- Ties two frame side plates together and holds the front ends of two belt-driven shafts on an unmanned helicopter.
- Datum: crankshaft axis (0, 0); first number to the left, second up, in mm.
- Bearings 32 × 10: one at (0, 0), already pressed on the clutch drum; one at (0, 118), fitted with this part.
- Side plates at ±80, with M5 screws at heights −4, 30, 90 and 124, and 4 mm dowels at 13 and 107.
- Belt idler on an M8 bolt at (52.5, 52), to move 5 sideways each way.
- M8 speed sensor at (30, 118).
- Exhaust stays on M5 screws at (±54, 119).
- Coolant pump on M5 screws at (−22, −10) and (−22, 14).
- The belt draws the shafts together with about 600 N.
- Spray, dust, engine vibration. 300 a year.

Both bearing seats must sit 118 mm apart and square to the dowels, so I machine them in one 12 mm plate of 6061-T6. That thickness gives a 10 mm seat and a 2 mm lip, and leaves 3.5 mm of metal on each side of the M5 threads in the plate's edges.

The two seats differ. The upper is 31.99 mm, a press fit. The lower is 32.02 mm, because the plate has to slip over a bearing that is already on its shaft; retaining compound fills the gap. Both have a lead-in.

The idler's slot is 8.4 mm wide with 10 mm between its end centres. A solid block is left around it, while windows elsewhere take out weight. At least 5 mm of metal stays around each bearing. Black anodising protects the plate from spray. Both bearing seats and the dowel holes must be masked for it: a layer 0.01 to 0.02 mm thick narrows a bore by about as much, which could take all the play from the lower seat and make the upper one too tight.

The model, in FreeCAD:

```python
"""Front bulkhead."""

import math
import FreeCAD as App
import Part
from FreeCAD import Vector

BOOM_Z = 385
CRANK_Z = 267  # leaves a 480-8M belt 2.6 of slack for its idler
FRAME_Y = 80
PLATE_T = 3
FRONT_SCREWS = (-4, 30, 90, 124)
FRONT_DOWELS = (13, 107)
BELT_SPAN = BOOM_Z - CRANK_Z
IDLER = (52.5, 52)
IDLER_TRAVEL = 5
FLANGE_R = 30
HANGER_Y = 54
HANGER_BOLT = 119
PUMP_Y, PUMP_BOLTS = 50, (-10, 14)
PRESS = 0.01  # bearing seats are this much under size
SLIP = 0.02  # play of a bearing's standing ring, where it is pushed on by hand
FRONT_SEATS = (32 + SLIP, 32 - PRESS)  # the front bulkhead slips over the clutch drum's bearing, and brings the input shaft's with it
COARSE = {3: 0.5, 4: 0.7, 5: 0.8, 6: 1, 8: 1.25, 10: 1.5}
CORE = {3: 2.5, 4: 3.3, 5: 4.2, 6: 5, 8: 6.8}
X, Z = Vector(1, 0, 0), Vector(0, 0, 1)


def outline(corners):
    """A face from corners (x, y) or (x, y, radius)."""
    points, runs = [Vector(c[0], c[1], 0) for c in corners], []
    for i, (corner, p) in enumerate(zip(corners, points)):
        a, b = (points[i - 1] - p).normalize(), (points[(i + 1) % len(points)] - p).normalize()
        half, r = a.getAngle(b) / 2, sum(corner[2:])
        if r:
            middle = p + (a + b).normalize() * (r / math.sin(half) - r)
            runs.append([p + a * (r / math.tan(half)), middle, p + b * (r / math.tan(half))])
        else:
            runs.append([p])
    edges = []
    for run, following in zip(runs, runs[1:] + runs[:1]):
        if len(run) == 3:
            edges.append(Part.Arc(*run).toShape())
        if (run[-1] - following[0]).Length > 1e-6:
            edges.append(Part.LineSegment(run[-1], following[0]).toShape())
    return Part.Face(Part.Wire(edges))


def oblong(x0, x1, y0, y1, r=0):
    return [(x0, y0, r), (x1, y0, r), (x1, y1, r), (x0, y1, r)]


def prism(corners, start, end):
    """Extrudes corners in (x, y) along z."""
    face = outline(corners)
    face.translate(Z * start)
    return face.extrude(Z * (end - start))


def slot(center, travel, d, height):
    """A slot along x, with its end centres travel to either side of center."""
    x, y = center
    x0, x1, r = x - travel, x + travel, d / 2
    edges = [
        Part.LineSegment(Vector(x0, y - r, 0), Vector(x1, y - r, 0)),
        Part.Arc(Vector(x1, y - r, 0), Vector(x1 + r, y, 0), Vector(x1, y + r, 0)),
        Part.LineSegment(Vector(x1, y + r, 0), Vector(x0, y + r, 0)),
        Part.Arc(Vector(x0, y + r, 0), Vector(x0 - r, y, 0), Vector(x0, y - r, 0)),
    ]
    return Part.Face(Part.Wire([e.toShape() for e in edges])).extrude(Z * height)


def holes(d, depth, points, way=Z):
    return [Part.makeCylinder(d / 2, depth, Vector(*p), way) for p in points]


def tapped(d, depth, points, way=Z):
    """Blind threads, drilled three pitches deeper."""
    return holes(d, depth, points, way) + holes(CORE[d], depth + 3 * COARSE[d], points, way)


def dowel_holes(points, way):
    """Reamed for a 4 x 10 dowel that stands out by a side plate's thickness."""
    depth = 10 - PLATE_T
    tips = [Part.makeCone(1.9, 0.1, 1.1, Vector(*p) + way * depth, way) for p in points]  # the drill's point
    return holes(4, depth, points, way) + tips


def seats(d, depth, points, way=Z):
    """Bearing seats with a lead-in."""
    return holes(d, depth, points, way) + [Part.makeCone(d / 2 + 0.5, d / 2, 0.5, Vector(*p), way) for p in points]


shafts = [(0, 0, 0), (0, BELT_SPAN, 0)]
wall = prism([(-FRAME_Y, -12), (-60, -22, 10), (60, -22, 10), (FRAME_Y, -12), (FRAME_Y, 132), (20, 142, 30), (-20, 142, 30), (-FRAME_Y, 132)], 0, 12)

cuts = [prism([(-63, 24, 12), (33, 24, 7), (33, 67, 7), (63, 67, 7), (63, 96, 12), (-63, 96, 12)], 0, 12)]
cuts.append(slot(IDLER, IDLER_TRAVEL, 8.4, 12))
for span in ((-63, -31), (26, 63)):
    cuts.append(prism(oblong(*span, -12, 15, 7), 0, 12))
cuts += holes(5, 12, [(s * HANGER_Y, HANGER_BOLT, 0) for s in (-1, 1)])
for shaft_axis, d in zip(shafts, FRONT_SEATS):
    cuts += seats(d, 10, [shaft_axis])
cuts += holes(27, 12, shafts)
cuts += holes(8, 12, [(FLANGE_R, BELT_SPAN, 0)])  # speed sensor
cuts += holes(5, 12, [(28 - PUMP_Y, z, 0) for z in PUMP_BOLTS])
for s in (-1, 1):
    cuts += tapped(5, 10, [(s * FRAME_Y, z, 6) for z in FRONT_SCREWS], X * -s)
    cuts += dowel_holes([(s * FRAME_Y, z, 6) for z in FRONT_DOWELS], X * -s)

for tool in cuts:
    wall = wall.cut(tool)

result = wall.removeSplitter()
Part.show(result)
```
